- The driven end of a light conveyor roller in a harvesting robot. It joins the roller's tube to a bearing and a toothed pulley.
- Datum: the roller's end plane, with distances measured outward.
- Tube: 22 mm outside, 19 mm inside. It starts 10 mm inside the datum, and the belt runs on over that gap.
- Bearing: 6 mm bore, inner ring 8.2 mm across, from 1 to 6 mm.
- Pulley: 6 mm bore, from 8.5 to 28.7 mm. Its M4 set screw is at 12.3 mm and the belt's middle at 22.4 mm.
- Torque 0.19 N m at most. Allow 35 N of belt load on the pulley.
- 400 rpm, damp and dusty.
- 40 a year.

A steel shaft through the whole roller would add weight where only the ends need one. I turn a short stub from 6061-T6 and bond it into the tube.

The spigot is 18.8 mm across and 10 mm long, which leaves 0.1 mm all round for adhesive. The torque shears that bond at only 0.03 MPa. A 22 mm collar fills the 10 mm up to the roller's end, flush with the tube. A 7.8 mm step, 1 mm wide, then touches only the bearing's inner ring.

The 6 mm journal runs out to 28 mm. The belt load bends it at about 31 MPa in the bearing (35 N × 18.9 mm / 21 mm³). A flat 0.5 mm deep and 19 mm long is milled from the outer end. It gives the set screw a seat and stops 3 mm short of the bearing, so the ring sits on a full round.

CAD program (build123d, mm):

```python
"""Drive stub. z = 0 is the journal's outer end and z runs inward, so the roller's end plane lies at z = 28."""

from collections import namedtuple
from build123d import *

PLATE = 6
LEAD_IN = 0.4
TUBE_BOND = 0.2
Bearing = namedtuple("Bearing", "bore outside width ring flange")
F686 = Bearing(6, 13, 5, 8.2, 15)
Motor = namedtuple("Motor", "d gearbox can shaft flat out boss circle screw deep")
SMALL_MOTOR = Motor(30, 30, 47, 6, 2.5, 16, 12, 22, 3, 5)
ROLLER_Y = 156
CAP_COLLAR = 10
CAP_PLUG = 10
CHEEK_Y = 158
GROOVE_Y = 153
GROOVE_W = 3.15
STUB_GROOVE = 18
TRANSFER_D = 22
TRANSFER_WALL = 1.5


def outline(points, radius=0):
    """A polygon with rounded corners."""
    area = sum(a[0] * b[1] - a[1] * b[0] for a, b in zip(points, points[1:] + points[:1]))
    with BuildSketch() as shape:
        Polygon(*(points if area > 0 else points[::-1]), align=None)
        if radius:
            fillet(shape.vertices(), radius)
    return shape.sketch


def stepped(steps, outside=True):
    """(diameter, z) along a turned face made of (diameter, length) steps. Corners that stand over 0.5 mm proud are chamfered, save on steps of 1 mm or less."""
    line, z, way = [], 0, 1 if outside else -1
    for k, (d, length) in enumerate(steps):
        before, after = (steps[j][0] if 0 <= j < len(steps) else d - way * 2 for j in (k - 1, k + 1))
        broken = d - way * 2 * LEAD_IN
        line += [(broken, z), (d, z + LEAD_IN)] if way * (d - before) > 1 and length > 1 else [(d, z)]
        z += length
        line += [(d, z - LEAD_IN), (broken, z)] if way * (d - after) > 1 and length > 1 else [(d, z)]
    return line


Turned = namedtuple("Turned", "outer inner groove", defaults=((), None))  # groove: (diameter, z of its middle)


def lathe_section(turned):
    outer = stepped(turned.outer)
    inner = stepped(turned.inner, False) if turned.inner else [(0, 0), (0, outer[-1][1])]
    with BuildSketch(Plane.XZ) as section:
        add(outline([(d / 2, z) for d, z in outer + inner[::-1]]))
        if turned.groove:
            with Locations((turned.groove[0] / 2, turned.groove[1])):
                Rectangle(20, GROOVE_W, align=(Align.MIN, Align.CENTER), mode=Mode.SUBTRACT)
    return section.sketch


STUB_OUT = CHEEK_Y + PLATE - 1 - ROLLER_Y
TRANSFER_STUB = Turned([(F686.bore, STUB_OUT - 1), (7.8, 1), (TRANSFER_D, CAP_COLLAR), (TRANSFER_D - 2 * TRANSFER_WALL - TUBE_BOND, CAP_PLUG)], (), (STUB_GROOVE, STUB_OUT + ROLLER_Y - GROOVE_Y))
DRIVE_STUB_OUT, DRIVE_STUB_FLAT = 28, 19
DRIVE_STUB = Turned([(F686.bore, DRIVE_STUB_OUT - 1), *TRANSFER_STUB.outer[1:]])

with BuildPart() as stub:
    revolve(lathe_section(DRIVE_STUB), Axis.Z)
    with Locations((SMALL_MOTOR.flat, 0, 0)):
        Box(F686.bore, F686.bore, DRIVE_STUB_FLAT, align=(Align.MIN, Align.CENTER, Align.MIN), mode=Mode.SUBTRACT)

result = stub.part
```
